Closes and braces the back of a welded sprayer cabinet. x from the middle, z from the ground.

- Front face at y = 917, welded to floor, roof and inner walls. Side skins: inner faces x = ±673.5, 1.5 mm inside radius, with 40 mm laps folded behind this wall. Height z = 110 to 1,298.5.
- Three removable covers, M4 screws from outside:
  - hood, 1,174 × 332: x = 0, ±576; z = 931, 1,241
  - blower, 470 × 285: x = −264, −40, 184; z = 538, 801
  - bay, 904 × 309: x = −481, −40, 401; z = 194, 481
- The blower leaves through its cover's opening: x = −225 to 145, z = 546.5 to 776.5, after being lifted 4 mm.
- M16 fittings: (600, 260), (500, 620), (−600, 300).
- M6 earth studs: (540, 260), (490, 260), (620, 400).
- Snap-in vents, 92 mm square: (510, 350), (575, 675).
- 200 a year.

Openings take about two fifths of this wall, and its neighbours stiffen it near every edge. It can stay a flat 1.5 mm steel sheet, laser cut in one pass with no folds. The side skins' laps cover its raw vertical edges.

It is 1,344 mm wide, so each edge stops 1.5 mm short of the skin and clears the radius inside the fold.

Each opening is 22 mm smaller than its cover on all sides, and the screws run down the middle of that land, 11 mm from the cover's edge. For the blower this leaves 426 × 241 mm, from z = 549 to 790. The blower's underside at 546.5 is below that edge, but the 4 mm lift brings it to 550.5 and it slides out.

The sheet is too thin for durable M4 threads, and nobody can hold nuts behind closed covers. The 18 cover holes are therefore 5.4 mm, for self-clinching nuts. The M16 fittings get 16.3 mm holes, and the earth studs are pressed into 6 mm ones.

The part in CadQuery (millimetres):

```python
"""Rear wall."""

import cadquery as cq

T = 1.5  # cabinet sheet, and its inner bend radius
BEND = 2 * T  # what a square bend takes from each outer face
CLINCH_HOLE = {3: 4.2, 4: 5.4, 5: 6.4}
HALF, DEPTH = 675, 920
SKIRT_Z = 110
ROOF_Z = 1300
LEFT, RIGHT = -1, 1
BAY = {LEFT: -510, RIGHT: 430}
MID_X = (BAY[LEFT] + BAY[RIGHT]) / 2
BACK_Y = DEPTH - 2 * T  # inner face of the rear wall
PANEL_LAP, PANEL_EDGE = 22, 11
HOOD_PANEL = ((-587, 587), (920, 1252))
BAY_PANEL = ((-492, 412), (183, 492))
FAN_PANEL = ((MID_X - 235, MID_X + 235), (527, 812))
MAINS_IN, FAN_LEAD, AIR_IN = (600, 260), (500, 620), (-600, 300)  # x, z in the rear wall
BREATHER, BREATHERS = 92, [(510, 350), (575, 675)]  # square holes in the rear wall: the low inlet and the high outlet of the electrical compartment
EARTHS = [(540, 260), (490, 260), (620, 400)]  # studs in the rear wall: the supply's earth core, the electrical plate's, the door's


def plates(width, height, spots):
    """Rectangles of the wall's thickness, centred on the x, z spots."""
    return (
        cq.Workplane("XZ", origin=(0, BACK_Y + T, 0))
        .pushPoints(spots)
        .rect(width, height)
        .extrude(T)
    )


def holes(d, spots):
    return (
        cq.Workplane("XZ", origin=(0, BACK_Y + T, 0))
        .pushPoints(spots)
        .circle(d / 2)
        .extrude(T)
    )


def opening(panel):
    """The opening behind a screwed panel."""
    (x0, x1), (z0, z1) = panel
    middle = ((x0 + x1) / 2, (z0 + z1) / 2)
    return (
        plates(x1 - x0 - 2 * PANEL_LAP, z1 - z0 - 2 * PANEL_LAP, [middle])
        .edges("|Y")
        .fillet(3)
    )


def panel_screws(panel, columns):
    (u0, u1), (v0, v1) = [(a + PANEL_EDGE, b - PANEL_EDGE) for a, b in panel]
    return [(u0 + (u1 - u0) * k / (columns - 1), v) for k in range(columns) for v in (v0, v1)]


wall = plates(2 * (HALF - BEND), ROOF_Z - T - SKIRT_Z, [(0, (SKIRT_Z + ROOF_Z - T) / 2)])
for panel in (HOOD_PANEL, FAN_PANEL, BAY_PANEL):
    wall = wall.cut(opening(panel)).cut(holes(CLINCH_HOLE[4], panel_screws(panel, 3)))
wall = wall.cut(holes(16.3, [MAINS_IN, FAN_LEAD, AIR_IN]))  # M16 glands and bulkhead union
wall = wall.cut(holes(6, EARTHS))
wall = wall.cut(plates(BREATHER, BREATHER, BREATHERS))

result = wall
```
